- Job: keep dust and hose water off a servo motor's encoder, and hold the signal receptacle.
- Datum: the rear shield's face, z = 0, rearward positive; y points to the receptacle's side.
- Shield: a pilot of 63 mm, 4 mm high, with an O-ring; four M4 threads on an 84 mm circle at 45 degrees, for screws 10 mm long.
- Inside: the encoder's mount out to radius 30.7 up to z 7, encoder 35 mm across up to z 23.2, plug up to z 32, wire loops up to z 38 and out to radius 29.
- Receptacle: axis at z 22.5, facing y. Flange 38.1 mm square, M3 screws 29.4 mm apart, on a gasket. The shell behind it is 28.6 mm across; its solder cups end 12 mm behind the flange.
- Room: up to z 45.
- No load but handling and the pull of a cable plug.
- Quantity: 20,000 a year.

The mount and the wire loops set the size: radius 30.7 near the mouth, and 29 up to z 38. A round pot, 68.5 mm across and 45 mm long with a 3 mm end wall, holds them. It is die cast in A380.

Only the mouth is bored, to 63 mm and 5 mm deep, so that it centres on the pilot and squeezes the O-ring. A 72 mm square foot, 4 mm thick, puts the four screw heads outside the pot and leaves 6 mm of each M4 in its thread.

The receptacle faces sideways, so a tower 40 mm wide rises to y 48, and one slide in the die forms its opening. At that height the solder cups end near y 37, outside the pot's wall, and leave the encoder's room free. The tower's top is milled flat for the gasket and tapped M3, 7.2 mm deep. Cores from the foot side take metal out of the tower where it would be thick.

The part in CadQuery (millimetres):

```python
"""Encoder cover."""

import math
import cadquery as cq

DRAFT, CORE_DRAFT = 1, 2  # degrees: outside of pot and tower, and the foot's edge; the pot's inside and the port lean 1.5
STOCK = 0.6
LEAD_IN = 0.5
PITCH = {2.5: 0.45, 3: 0.5, 4: 0.7, 5: 0.8}
CLEAR = {2.5: 2.9, 3: 3.4, 4: 4.5, 5: 5.5}
FRAME, LENGTH = 130, 147.5
ROOT_R = 1
FRONT_T = 18.5
HOUSING_L = 75
REAR_Z = FRONT_T + HOUSING_L
REAR_T = 9
PILOT_D = 63
COVER_PCD = 84
COVER_Z = REAR_Z + REAR_T
COVER_L = LENGTH - COVER_Z
COVER_D, COVER_WALL, COVER_EDGE_R, COVER_SEAT_L = 68.5, 3, 4, 5
COVER_FOOT, COVER_FOOT_T, COVER_FOOT_R, TOWER_PORT_D = 72, 4, 6, 33.6
TOWER_W, TOWER_R, TOWER_Y, SIGNAL_Z = 40, 5, 48, 125
SHELL_HOLES = 29.4
SHELL_TAP = 7.2


def lean(height, angle=DRAFT):
    return height * math.tan(math.radians(angle))


def polar(radius, angle):
    return radius * math.cos(math.radians(angle)), radius * math.sin(math.radians(angle))


def circle_of(diameter, count, first=0):
    return [polar(diameter / 2, first + 360 / count * k) for k in range(count)]


def corners(x, y):
    return [(x, y), (-x, y), (-x, -y), (x, -y)]


COVER_SCREWS = circle_of(COVER_PCD, 4, 45)
SHELL_SCREWS = corners(SHELL_HOLES / 2, SHELL_HOLES / 2)


def cone(radius, end_radius, height, start, direction=(0, 0, 1)):
    """A cone from its start along a direction."""
    return cq.Workplane(
        obj=cq.Solid.makeCone(radius, end_radius, height, cq.Vector(*start), cq.Vector(*direction))
    )


def rounded(width, height, radius):
    return cq.Sketch().rect(width, height).vertices().fillet(radius)


def drill_depth(size, depth):
    """How deep the tap drill goes, at its full diameter, for a thread of that depth."""
    return round(depth + 1.6 * PITCH[size], 1)


def tapped(size, depth):
    """A blind tapped hole toward -y, with its tap drill's point."""
    core, floor = (size - PITCH[size]) / 2, -drill_depth(size, depth)
    return (
        cq.Workplane("XY")
        .polyline([(0, 0), (size / 2, 0), (size / 2, -depth), (core, -depth), (core, floor), (0, floor - 0.6 * core)])
        .close()
        .revolve(360, (0, 0, 0), (0, 1, 0))
    )


COVER_SEAT = [(PILOT_D / 2 + LEAD_IN, 0), (PILOT_D / 2, LEAD_IN), (PILOT_D / 2, COVER_SEAT_L)]


def cover_room():
    """The inside of the encoder cover."""
    mouth, end = PILOT_D / 2 - 0.4, COVER_L - COVER_WALL
    return cone(mouth, mouth - lean(end, 1.5), end + STOCK, (0, 0, -STOCK)).faces(">Z").edges().fillet(2)


def cover_port():
    """The opening under the encoder's receptacle."""
    return cone(
        TOWER_PORT_D / 2,
        TOWER_PORT_D / 2 - lean(TOWER_Y / 2, 1.5),
        TOWER_Y / 2,
        (0, TOWER_Y + STOCK, SIGNAL_Z - COVER_Z),
        (0, -1, 0),
    )


def tower_cores():
    """Lighten the tower from the cover's foot."""
    cores = (
        cq.Workplane("XY", origin=(0, TOWER_Y - 7.5, -STOCK))
        .placeSketch(rounded(TOWER_W - 5, 10, 2.5))
        .extrude(4, taper=5)
        .faces(">Z")
        .edges()
        .fillet(ROOT_R)
    )
    for x in (-SHELL_HOLES / 2, SHELL_HOLES / 2):
        cores = cores.union(cone(2.8, 2.3, 11, (x, COVER_FOOT / 2 - 2, -STOCK)))
    return cores


def encoder_cover_casting():
    tower_l = SIGNAL_Z - COVER_Z + TOWER_W / 2
    pot = (
        cone(COVER_D / 2, COVER_D / 2 - lean(COVER_L), COVER_L + STOCK, (0, 0, -STOCK))
        .faces(">Z")
        .edges()
        .fillet(COVER_EDGE_R)
    )
    foot = (
        cq.Workplane("XY", origin=(0, 0, -STOCK))
        .placeSketch(rounded(COVER_FOOT, COVER_FOOT, COVER_FOOT_R))
        .extrude(COVER_FOOT_T + STOCK, taper=CORE_DRAFT)
    )
    # Tower for the receptacle
    narrow = TOWER_W / 2 - lean(tower_l)
    tower = (
        cq.Workplane("XZ", origin=(0, TOWER_Y + STOCK, 0))
        .polyline([(TOWER_W / 2, -STOCK), (narrow, tower_l), (-narrow, tower_l), (-TOWER_W / 2, -STOCK)])
        .close()
        .extrude(TOWER_Y / 2)
        .edges("|Y")
        .edges(">Z")
        .fillet(TOWER_R)
    )
    casting = pot.union(foot).union(tower).cut(cover_room()).cut(cover_port()).cut(tower_cores())
    for x, y in COVER_SCREWS:
        casting = casting.cut(cone(CLEAR[4] / 2 + 0.35, CLEAR[4] / 2, COVER_FOOT_T + STOCK, (x, y, -STOCK)))
    return casting


seat = (
    cq.Workplane("XZ")
    .polyline([(FRAME, 0), *COVER_SEAT, (0, COVER_SEAT_L), (0, -1), (FRAME, -1)])
    .close()
    .revolve(360, (0, 0, 0), (0, 1, 0))
)
tower_stock = cq.Workplane("XZ", origin=(0, TOWER_Y, 0)).rect(2 * FRAME, 2 * FRAME).extrude(-2 * STOCK)
cover = encoder_cover_casting().cut(seat).cut(tower_stock)
for x, z in SHELL_SCREWS:
    cover = cover.cut(tapped(3, SHELL_TAP).translate((x, TOWER_Y, SIGNAL_Z - COVER_Z + z)))

result = cover
```
